- First gear of a toy's drive, fixed on a small motor's shaft at about 6,800 rpm.
- Datum: the motor's front face, with distances in mm along the shaft.
- Shaft: 1.0 across and round up to 1.65, then flatted to 0.8 up to its end at 3.2.
- A wall stands at 3.8.
- Mating wheel: 38 teeth, module 0.3, 20°, shifted inward by 0.45 module, 7.05 away, from 1.7 to 3.2, with 0.12 of end play each way.
- Ratio: 38 to 9.
- Load: 0.27 mN·m at stall, and about 1.5 mN·m when a child pushes the toy and the wheels drive the motor.
- It must not slip or creep along the shaft.
- 300,000 a year.

Nine teeth of module 0.3 leave little room for a 1 mm shaft. Shifted outward by 0.45 module, their roots lie 1.1 mm from the centre, so 0.6 mm of acetal remains round the bore. The shift also thickens the teeth. The push gives 1.5/1.35 = 1.1 N on them.

A round press fit alone might slip as the plastic relaxes. The bore is therefore D-shaped like the shaft: the flat carries the torque, and 0.02 mm of interference on the diameter holds the pinion in place. It is pushed on until it meets the end of the flat, which sets its position with no gauge. From there 1.6 mm of length covers the mating wheel's width in its middle position and leaves over 0.5 mm to the wall. A short flared mouth guides the shaft in.

CAD program (OpenSCAD, mm):

```openscad
// Pinion.

$fn = 96;

PLAY = 0.1;
MODULE = 0.3;
SHIFT = 0.45;
BACKLASH = 0.06;
PINION_TEETH = 9;
PINION_FORM = [0.9, 1.3];  // addendum and dedendum, in modules
GEAR_W = 1.5;
MOTOR_SHAFT_D = 1;
MOTOR_FLAT = 0.8;
eps = 0.01;

function at(r, angle) = r * [cos(angle), sin(angle)];

// Points of the arc from p through q to r, without r itself.
function arc(p, q, r, steps = 16) =
    let (
        turn = atan2(cross(q - p, r - q), (q - p) * (r - q)),
        chord = r - p,
        centre = (p + r) / 2 + [-chord.y, chord.x] / (2 * tan(turn)),
        v = p - centre
    )
    [for (i = [0 : steps - 1])
        let (a = 2 * turn * i / steps)
        centre + [v.x * cos(a) - v.y * sin(a), v.x * sin(a) + v.y * cos(a)]];

// Involute spur teeth, 20 degrees, with round roots, the first on +x. Pinions are shifted outward.
module teeth(count, module_size) {
    pitch = module_size * count / 2;
    base = pitch * cos(20);
    root = pitch - module_size * (PINION_FORM[1] - SHIFT);
    tip = pitch + module_size * (PINION_FORM[0] + SHIFT);

    function involute(r) = let (a = acos(min(base / r, 1))) tan(a) * 180 / PI - a;
    function half(r) =
        (PI * module_size / 2 + 2 * SHIFT * module_size * tan(20) - BACKLASH / 2) / (2 * pitch) * 180 / PI
        + involute(pitch) - involute(r);

    foot = max(base, root + 0.4 * module_size);
    gap = 180 / count;
    mid = (foot + tip) / 2;

    polygon([
        for (k = [0 : count - 1])
            let (middle = 2 * k * gap)
            each concat(
                arc(at(foot, middle - half(foot)), at(mid, middle - half(mid)), at(tip, middle - half(tip))),
                [at(tip, middle - half(tip))],
                arc(at(tip, middle + half(tip)), at(mid, middle + half(mid)), at(foot, middle + half(foot))),
                arc(at(foot, middle + half(foot)), at(root, middle + gap), at(foot, middle + 2 * gap - half(foot)))
            )
    ]);
}

// The section of the motor shaft's end.
module flatted(grow = 0) {
    difference() {
        circle(r = MOTOR_SHAFT_D / 2 + grow);
        translate([-1, MOTOR_FLAT - MOTOR_SHAFT_D / 2])
            square([2, 1]);
    }
}

// It is pressed on until it meets the end of the shaft's flat. The face that meets it is z = 0,
// 1.65 mm from the motor's front face; +z points to the shaft's free end.
module pinion() {
    lead_r = (MOTOR_SHAFT_D + 0.3) / 2;
    lead_h = 0.3;

    difference() {
        linear_extrude(GEAR_W + PLAY)
            teeth(PINION_TEETH, MODULE);

        translate([0, 0, -eps])
            linear_extrude(GEAR_W + PLAY + 2 * eps)
                flatted(-0.01);

        // lead-in for the shaft
        intersection() {
            translate([0, 0, -eps])
                cylinder(h = lead_h + eps, r1 = lead_r + eps * tan(30), r2 = lead_r - lead_h * tan(30));
            translate([0, 0, -2 * eps])
                linear_extrude(1)
                    flatted(0.2);
        }
    }
}

pinion();
```
